- Datum: swivel axis, z = 0 at the height of the camshaft, which passes 143 mm to the side.
- The part turns a press of 150 kg by quarter turns; the cam drives it through eight stud followers, 45° apart.
- Followers: shank 10 x 11, then M10x1 to 23 long; the flange of 17.5 bears at radius 93.5, and the roller's middle runs at 100.5.
- Torque: 200 N m, peak 300.
- Swivel bearing: bore 120, 25 high, lower face at z = 87. A dial with a 7.8 mm spigot clamps it from above, with four M8 screws and two 8 mm dowels on radius 32. Seen from above, the dowels stand 6.5° clockwise of two opposite followers, and the screws 60° to either side of the dowels; so two followers straddle the cam's rib at each station.
- A fixed pipe, 47 outside, rises on the axis to z = 32. Oil stands at z = 4 outside it and may not get in. Cables need a 40 mm way.
- A 20 mm stop dog stands at radius 77, midway between two followers and 74° counter-clockwise of a dowel. Its sleeve is 23 across, from z = 21 to 41.
- Needed: 40 a year.

Everything here is round about one axis except the holes, so the turret is turned from C45 bar and then drilled and reamed.

The wheel is 188 across and 32 thick. At 300 N m a single follower pushes with 300 / 0.1005 = 3.0 kN, so each stud gets a flat spot face, a reamed 10 mm seat for its shank and the M10x1 thread behind. The thread only pulls; the seat takes the side load.

The hub's shoulder of 130 carries the bearing. The seat of 120 ends at z = 104, 8 mm below the bearing's top, so the dial's spigot of 7.8 enters the bore, stops 0.2 mm short of the turret, and its shoulder can clamp the ring.

A bore of 50 passes over the pipe with 1.5 mm all round, up to z = 35. The pipe's mouth stays 28 mm above the oil, so no seal is needed. Above that the bore is 40 for the cables.

Left at 130, the hub would leave the dog's sleeve 0.5 mm, so it is waisted to 96.

CAD program (FreeCAD, mm):

```python
"""Turret."""

import FreeCAD as App
import Part
from FreeCAD import Vector
from math import cos, radians, sin

STATION_MIDDLE = 1  # of the left station
LEAD_IN = 0.5
DOWN = Vector(0, 0, -1)
PITCH = {8: 1.25}  # ISO 261
CORE = {8: 6.8}


def polar(r, angle, z=0):
    return Vector(r * cos(radians(angle)), r * sin(radians(angle)), z)


INDEXER_TURN = 30
HOUSING_H = 149
PIPE_D, PIPE_TOP, PIPE_GAP = 47, 100, 1.5  # the stand pipe rises 28 over the oil, so no seal lies under it; the case breathes through its gap
DOG_R = 77
DOG_D = 20
DOG_IN = 24
STOP_TURN = 225
RING_H = 41
CLAMP_H = 10
SLEW = (120, 180, 25)  # crossed-roller ring RB12025
SLEW_Z = HOUSING_H + RING_H - CLAMP_H - SLEW[2]
HUB_D = 130
DIAL_SPIGOT = 8
TURRET_TOP = SLEW_Z + SLEW[2] - DIAL_SPIGOT
NECK_BORE = 40
NECK_R = 32
DIAL_PINS = (0, 180)  # angles
DIAL_SCREWS = (60, 120, 240, 300)
CAM_Z = 68
WHEEL_R, WHEEL_T, WAIST_D = 94, 32, 96
FOLLOWERS, FOLLOWER_PHASE = 8, 6.5  # at a station two followers straddle the rib
STUD_D = 10
STUD_PITCH = 1
STUD_L = 23
STUD_FACE, STUD_SPOT = 17.5, 0.5  # its flange bears on a spot face


def turn(points):
    """A solid of revolution about Z from its (radius, z) outline."""
    outline = [Vector(r, 0, z) for r, z in points]
    face = Part.Face(Part.makePolygon(outline + outline[:1]))
    return face.revolve(Vector(0, 0, 0), Vector(0, 0, 1), 360)


def drill(at, along, steps):
    """The cutter of a hole that enters at a point and runs along a direction, from its (radius, depth) steps."""
    cutter = turn([(0, 0), *steps, (0, steps[-1][1])])
    cutter.Placement = App.Placement(at, App.Rotation(Vector(0, 0, 1), along))
    return cutter


def tap(d, depth):
    core = CORE[d] / 2
    return [(d / 2, 0), (d / 2, depth), (core, depth), (core, depth + 2 * PITCH[d])]


def ream(d, depth):
    return [(d / 2 + LEAD_IN, 0), (d / 2, LEAD_IN), (d / 2, depth)]


TURRET_H, PIPE_END = TURRET_TOP - CAM_Z, PIPE_TOP + 2 * PIPE_GAP - CAM_Z
SEAT_Z = SLEW_Z - CAM_Z
HUB_R, SLEW_R, WAIST_R = HUB_D / 2, SLEW[0] / 2, WAIST_D / 2
PIPE_R, NECK_BORE_R = PIPE_D / 2 + PIPE_GAP, NECK_BORE / 2

piece = turn([
    # outside, from the bottom up
    (WHEEL_R - LEAD_IN, -WHEEL_T / 2),
    (WHEEL_R, -WHEEL_T / 2 + LEAD_IN),
    (WHEEL_R, WHEEL_T / 2 - LEAD_IN),
    (WHEEL_R - LEAD_IN, WHEEL_T / 2),
    (HUB_R, WHEEL_T / 2),
    (HUB_R, WHEEL_T / 2 + 4),
    (WAIST_R, WHEEL_T / 2 + 4),
    (WAIST_R, SEAT_Z - 12),
    (HUB_R, SEAT_Z - 12),
    (HUB_R, SEAT_Z - LEAD_IN),
    (HUB_R - LEAD_IN, SEAT_Z),
    (SLEW_R, SEAT_Z),
    (SLEW_R, TURRET_H - LEAD_IN),
    (SLEW_R - LEAD_IN, TURRET_H),
    # inside, from the top down
    (NECK_BORE_R + LEAD_IN, TURRET_H),
    (NECK_BORE_R, TURRET_H - LEAD_IN),
    (NECK_BORE_R, PIPE_END + LEAD_IN),
    (NECK_BORE_R + LEAD_IN, PIPE_END),
    (PIPE_R, PIPE_END),
    (PIPE_R, -WHEEL_T / 2 + LEAD_IN),
    (PIPE_R + LEAD_IN, -WHEEL_T / 2),
])

FOLLOWER_PITCH = 360 // FOLLOWERS
FOLLOWER_ANGLES = range(0, 360, FOLLOWER_PITCH)
DOG_AT = polar(DOG_R, STOP_TURN - 180 - STATION_MIDDLE + INDEXER_TURN - FOLLOWER_PHASE, WHEEL_T / 2)

TURRET_HOLES = [drill(polar(NECK_R, a - FOLLOWER_PHASE, TURRET_H), DOWN, tap(8, 18)) for a in DIAL_SCREWS]
TURRET_HOLES += [drill(polar(NECK_R, a - FOLLOWER_PHASE, TURRET_H), DOWN, ream(8, 9)) for a in DIAL_PINS]
TURRET_HOLES.append(drill(DOG_AT, DOWN, ream(DOG_D, DOG_IN)))

# spot face, reamed fit with its lead-in, thread and core
seat_r = (STUD_FACE + 0.5) / 2
core_r = (STUD_D - STUD_PITCH) / 2
thread_end = STUD_SPOT + STUD_L + 2
follower_steps = [
    (seat_r, 0),
    (seat_r, STUD_SPOT),
    (STUD_D / 2 + LEAD_IN, STUD_SPOT),
    (STUD_D / 2, STUD_SPOT + LEAD_IN),
    (STUD_D / 2, thread_end),
    (core_r, thread_end),
    (core_r, thread_end + 2 * STUD_PITCH),
]
FOLLOWER_HOLES = [drill(polar(WHEEL_R, a), polar(-1, a), follower_steps) for a in FOLLOWER_ANGLES]

result = piece.cut(TURRET_HOLES + FOLLOWER_HOLES).removeSplitter()
Part.show(result)
```
